A micro servo's shaft carries a lug, 1.8 mm wide with its tip 4.0 mm from the axis, and something hard must halt it 95 degrees either side of -x at the full 0.59 N m. With the shaft's axis as datum, the space is a nylon pocket 10.14 mm wide whose end wall stands at x -6.12, its two corners there cut by 4.3 mm at 45 degrees. At x +2.1 two nylon blocks, 2.2 mm high, stand beyond 3.0 mm to each side, and a gear wheel turns just past x +2.3. The lug's underside runs 0.2 mm above the pocket's floor, and its neck is 4.1 mm thick. Yearly need: 30,000.

At about 3.5 mm from the axis the lug strikes with 0.59 / 0.0035 = 169 N on roughly 0.7 x 1.5 = 1.05 mm². Nylon would crush at that 160 MPa, so the stop is hardened 42CrMo4, and its job is to spread the force.

The outline follows the pocket with 0.1 mm left for adhesive, and the cut corners key it against turning. Inside, a track of 4.2 mm radius clears the lug. It ends in two faces set parallel to the lug's sides at 95 degrees, so they meet flat instead of on an edge.

Behind each face a horn ends square at x +2.0, against its block. The horn is only about 0.8 mm thick there, but it is backed directly, and at 1.6 mm high it loads the nylon to 56 MPa. A 6.2 mm gap between the horns leaves room for the neck. The flat, constant-height shape suits metal injection moulding.

The model, in FreeCAD:

```python
"""Stop ring. Keyed by the case's spigot. The lug's track ends at two faces that lie along the lug's sides"""

import math
import FreeCAD as App
import Part
from FreeCAD import Vector

LENGTH = 29.5
WIDTH = 14.0
WALL = 1.1
SCREW_X, SCREW_Y = 12.55, 4.7
SPIGOT_T = 0.8
SPIGOT_PLAY = 0.03
TOP_CORNER = 1.8  # from a screw's axis to the spigot
OUTPUT_X = -6.7
GEAR_ROOM = 0.2
STOP_ANGLE = 95
STOP_W = 1.8
STOP_TIP = 4.0
HORN_END = 2.0
HORN_GAP = 6.2
RING_H = 1.6
BOND = 0.1


def polar(radius, degrees):
    return (radius * math.cos(math.radians(degrees)), radius * math.sin(math.radians(degrees)))


def upright_edges(shape, height):
    return [e for e in shape.Edges if abs(e.CenterOfMass.z - height / 2) < 1e-4]


def octagon(length, width, corner, height, grow=0.0):
    """The inside outline of the case: its corners are cut off at a distance from the screws."""
    x, y = length / 2 + grow, width / 2 + grow
    reach = SCREW_X + SCREW_Y - (corner - grow) * math.sqrt(2)
    c = x + y - reach
    points = [
        (x, y - c), (x - c, y), (c - x, y), (-x, y - c),
        (-x, c - y), (c - x, -y), (x - c, -y), (x, c - y),
    ]
    outline = Part.makePolygon([Vector(px, py, 0) for px, py in points + points[:1]])
    solid = Part.Face(outline).extrude(Vector(0, 0, height))
    return solid.makeFillet(max(1.0 + grow, 0.4), upright_edges(solid, height))


def spigot_outline(length, width, corner, height, grow=0.0):
    inset = 2 * (WALL + SPIGOT_PLAY)
    return octagon(length - inset, width - inset, corner, height, grow)


heel = STOP_W / 2 / math.sin(math.radians(STOP_ANGLE))
ends = [(heel + x, y) for x, y in (polar(WIDTH, 180 + side * STOP_ANGLE) for side in (-1, 1))]
points = [(heel, 0), ends[1], (WIDTH, 0), ends[0], (heel, 0)]
lug_side = Part.Face(Part.makePolygon([Vector(x, y, 0) for x, y in points]))
track = Part.makeCylinder(STOP_TIP + GEAR_ROOM, RING_H).cut(lug_side.extrude(Vector(0, 0, RING_H)))
track = track.makeFillet(
    GEAR_ROOM, [e for e in upright_edges(track, RING_H) if e.CenterOfMass.x > heel + 0.1]
)

ring = spigot_outline(LENGTH, WIDTH, TOP_CORNER, RING_H, -SPIGOT_T - BOND)
ring = ring.translated(Vector(-OUTPUT_X, 0, 0))
ring = ring.cut(Part.makeBox(LENGTH, WIDTH, RING_H, Vector(HORN_END, -WIDTH / 2, 0)))
ring = ring.cut(track)
ring = ring.cut(Part.makeBox(WIDTH, HORN_GAP, RING_H, Vector(0, -HORN_GAP / 2, 0)))

result = ring.removeSplitter()
Part.show(result)
```
